Clerks strike this knob with the palm, up to 250 N, to drive a stamp's hollow stem down 23.5 mm. All heights run from the stem's top end: the stem has an M15 × 1 thread from 4.5 to 18 mm below it, above that a plain end 13.5 mm across with a 12 mm bore, and is 15.9 mm thick from 20 mm down, a spring inside the stem pushes up on the knob with as much as 30 N, and the frame's collar lies 64.5 mm below at rest. A separate domed cap, 44 mm across, closes the top with a spigot 38.9 mm in diameter and 1.6 mm long; the complete grip should be light, and 60,000 are wanted a year.

A light grip at this volume means moulded ABS. A solid knob would sink and cool slowly, so it is hollow from above, with a 2.5 mm wall at the rim; the cap hides the opening.

It flares from a neck 21.8 mm across to 44 mm at the palm, over 46 mm. The neck ends 36.5 mm below the stem's top, so at full stroke it still clears the collar by 4.5 mm.

Inside stands a socket with a 2 mm floor. The floor rests on the stem's end, so a blow doesn't hang on the thread alone. The load pulls on the socket's wall: 250 N over about 78 mm² is 3 MPa. The thread, tapped after moulding, holds the knob against the spring. Below it a plain bore guides the thick part of the stem.

The model, in CadQuery:

```python
"""Knob. z = 0 is the neck's lower end, and the stem's top end lies at z = 36.5; STEM_TOP and KNOB_Z are heights above the desk."""

import math

import cadquery as cq

STEM_D = 15.9
STEM_TOP = 146.5
THREAD_D = 15
THREAD_END = 18
KNOB_Z = 110
KNOB_H = 46
KNOB_R = 22
KNOB_WALL = 2.5
SOCKET_R = 9
KNOB = [(10.9, 0), (11.3, 12), (12.1, 23), (13.1, 29.5), (15.6, 36.5), (19.5, 41.2), (21.4, 43.3), (KNOB_R, KNOB_H - 1.2)]  # r, z
THREAD_Z, TAP_Z = STEM_TOP - KNOB_Z - THREAD_END - 1, STEM_TOP - KNOB_Z - 1.5  # the tapped length of the knob's socket


def corner(p):
    return cq.selectors.NearestToPointSelector((*p, 0))


def polyline(points):
    return cq.Wire.makePolygon([cq.Vector(p) for p in points]).Edges()


def spline(points, tangents=None):
    """The curve through the points, and its last parameter (chord length)."""
    knots = [0.0]
    for a, b in zip(points, points[1:]):
        knots.append(knots[-1] + math.dist(a, b))
    curve = cq.Edge.makeSpline([cq.Vector(p) for p in points], tangents=tangents, parameters=knots, scale=False)
    return curve, knots[-1]


def foot_fillet(curve, foot, top, z, radius):
    """The arc from a curve to the level line at its foot, and the curve's parameter there."""
    low, high = foot, top
    for _ in range(60):
        t = (low + high) / 2
        point = curve.positionAt(t, mode="parameter")
        along = curve.tangentAt(t, mode="parameter")
        if along.y < 0:
            along = along * -1
        centre = point + cq.Vector(-along.y, along.x) * radius
        if centre.y < z + radius:
            low = t
        else:
            high = t
    end = cq.Vector(centre.x, z)
    middle = centre + ((point - centre) + (end - centre)).normalized() * radius
    return cq.Edge.makeThreePointArc(point, middle, end), t


def knob_blank():
    floor, core, guide = STEM_TOP - KNOB_Z, THREAD_D / 2 - 0.43, STEM_D / 2 + 0.1
    inside = [(KNOB_R - KNOB_WALL - 0.03, KNOB_H - 1.8), (16.9, 41.8), (13.7, 37.4), (11.2, 30), (SOCKET_R + 1.1, 22)]
    socket = [(SOCKET_R + 0.15, inside[-1][1]), (SOCKET_R - 0.1, floor + 2), (0, floor + 2)]

    outer, outer_end = spline(KNOB, tangents=[cq.Vector(0.03, 1), cq.Vector(0.05, 1)])
    outer_arc, t = foot_fillet(outer, 0, outer_end, KNOB[0][1], 0.8)
    outer = outer.trim(t, outer_end)

    inner, inner_end = spline(inside)
    inner_arc, t = foot_fillet(inner, inner_end, 0, inside[-1][1], 0.4)
    inner = inner.trim(0, t)

    rim = polyline([outer.endPoint(), (KNOB_R + 0.02, KNOB_H), (KNOB_R - KNOB_WALL, KNOB_H), inner.startPoint()])
    bore = polyline(
        [inner_arc.endPoint(), *socket, (0, floor), (core - 0.19, floor), (core, THREAD_Z), (guide, THREAD_Z), (guide + 0.17, 0), outer_arc.endPoint()]
    )
    outline = cq.Wire.assembleEdges([outer, *rim, inner, inner_arc, *bore, outer_arc])
    section = (
        cq.Sketch()
        .face(outline)
        .vertices(corner(socket[1]))
        .fillet(0.8)
        .reset()
        .vertices(corner(socket[0]))
        .fillet(0.4)
        .reset()
    )
    return cq.Workplane("XZ").placeSketch(section).revolve(360, (0, 0, 0), (0, 1, 0))


# hollow, with an M15 x 1 socket
result = knob_blank().cut(cq.Workplane("XY").circle(THREAD_D / 2).extrude(TAP_Z))
```
